The large pulley between two belt stages that turn a robot's tool. Depths run down from the lower face of the shaft's bearing.
- Belt: HTD 3M, 9 mm wide, centred 8.4 down. The pulley has 84 teeth; the motor's pulley has flanges.
- Shaft: 12 mm, ending 13.5 down, with an M5 thread in its end. A 4 mm wide key with 8 mm of straight flank stands 1.5 mm proud, from 0.5 to 12.5 down.
- A 20 mm washer, 3 mm thick, under the M5 screw presses the pulley against the bearing's inner ring, 17 mm across. The ring outside it and its 35 mm housing stand still.
- Peak torque 3.3 N m, reversing at every move.
- It runs in a pocket 92 mm across, which narrows to 90 at its floor, 20 down. The screw's head ends 22 down, in a 16 mm hole through that floor. The shaft can shift 2 mm either way.
- 400 a year.

Eighty-four teeth at 3 mm pitch make a pulley 79.5 mm across the tips. It is turned from 6061 bar, then the round grooves are hobbed, the holes drilled and the keyway broached, as no moulding tool pays at 400 a year.

The toothed rim is 11.5 mm wide, which leaves at least 1 mm beside the belt. The motor's flanged pulley guides the belt, so this one has no flanges.

The hub rises to a land 17 mm across and 0.5 high, which touches only the bearing's turning ring. Below, the hub ends 0.5 mm past the shaft, so the washer clamps pulley and not shaft. Friction carries the torque. If it slipped, the key would bear 3.3 / 0.006 = 550 N on 8 × 1.5 mm, or 46 MPa.

Six 20 mm holes take out about 59 g that would otherwise be sped up and stopped at each move. They leave 4 mm spokes.

CAD program (FreeCAD, mm):

```python
"""Idler pulley. z runs up, and the bearing's lower face lies at z = -7."""

import math
import FreeCAD as App
import Part
from FreeCAD import Vector

AXIS = [(0, 0)]
UP = Vector(0, 0, 1)


def circle_of(d, count, start=0, centre=(0, 0)):
    """Evenly spaced places on a bolt circle."""
    return [polar(d / 2, start + 360 * k / count, centre) for k in range(count)]


def polar(r, angle, centre=(0, 0)):
    return centre[0] + r * math.cos(math.radians(angle)), centre[1] + r * math.sin(math.radians(angle))


HTD_3M = dict(name="HTD 3M", pitch=3, land=0.381, back=0.8, depth=1.28, root=0.9, tip=0.3)
IDLER_TEETH = 84


def pitch_radius(form, teeth):
    return teeth * form["pitch"] / (2 * math.pi)


def tip_radius(form, teeth):
    return pitch_radius(form, teeth) - form["land"]


BEARING_BORE = 12
BEARING_INNER_D = 17
HOLDER_FROM = -7
IDLER_PULLEY_FROM, IDLER_PULLEY_TO, IDLER_HUB_D = -21, -9.5, 22
IDLER_KEY = (4, 12)


def rounds(d, start, end, points=AXIS):
    """Round bosses from one height to another."""
    return [Part.makeCylinder(d / 2, end - start, Vector(x, y, start)) for x, y in points]


def groove_centres(form, teeth):
    """The centres of the root's arc and of the upper tip's arc, for the groove that lies on +x."""
    r = tip_radius(form, teeth)
    root, tip, apart = r - form["depth"] + form["root"], r - form["tip"], form["root"] + form["tip"]
    angle = math.degrees(math.acos((root**2 + tip**2 - apart**2) / (2 * root * tip)))
    return Vector(root, 0, 0), Vector(*polar(tip, angle), 0)


def toothed_disc(form, teeth, start, end):
    """A disc with round HTD grooves and their rounded tips; the first groove lies on +x."""
    r, (root, tip) = tip_radius(form, teeth), groove_centres(form, teeth)
    flank = root + (tip - root).normalize() * form["root"]
    land = tip * (r / tip.Length)
    middle = tip + (land + flank - tip * 2).normalize() * form["tip"]

    def below(p):
        return Vector(p.x, -p.y, p.z)

    step = 360 / teeth
    next_land = App.Rotation(UP, step).multVec(below(land))
    tooth = [
        Part.Arc(below(land), below(middle), below(flank)).toShape(),
        Part.Arc(below(flank), Vector(r - form["depth"], 0, 0), flank).toShape(),
        Part.Arc(flank, middle, land).toShape(),
        Part.Arc(land, Vector(*polar(r, step / 2), 0), next_land).toShape(),
    ]
    edges = [e.rotated(Vector(0, 0, 0), UP, k * step) for k in range(teeth) for e in tooth]
    face = Part.Face(Part.Wire(edges))
    return face.translated(Vector(0, 0, start)).extrude(Vector(0, 0, end - start))


KEYWAY_TO = BEARING_BORE / 2 + 1.8
IDLER_WINDOWS, IDLER_WINDOW_D = circle_of(48, 6, 30), 20

pulley = toothed_disc(HTD_3M, IDLER_TEETH, IDLER_PULLEY_FROM, IDLER_PULLEY_TO)

# A land on the hub bears on the bearing's inner ring only.
hub = rounds(IDLER_HUB_D, IDLER_PULLEY_TO, HOLDER_FROM - 0.5)
land = rounds(BEARING_INNER_D, HOLDER_FROM - 0.5, HOLDER_FROM)
pulley = pulley.fuse(hub + land).removeSplitter()

pulley = pulley.cut(rounds(BEARING_BORE, IDLER_PULLEY_FROM, HOLDER_FROM)[0])
bore_rim = [
    e for e in pulley.Edges
    if isinstance(e.Curve, Part.Circle)
    and abs(e.Curve.Radius - BEARING_BORE / 2) < 1e-4
    and abs(e.CenterOfMass.z - HOLDER_FROM) < 1e-4
]
pulley = pulley.makeChamfer(0.3, bore_rim)

keyway = Part.makeBox(KEYWAY_TO, IDLER_KEY[0], HOLDER_FROM - IDLER_PULLEY_FROM,
                      Vector(0, -IDLER_KEY[0] / 2, IDLER_PULLEY_FROM))
windows = rounds(IDLER_WINDOW_D, IDLER_PULLEY_FROM, IDLER_PULLEY_TO, IDLER_WINDOWS)
pulley = pulley.cut([keyway] + windows)

result = pulley
Part.show(result)
```
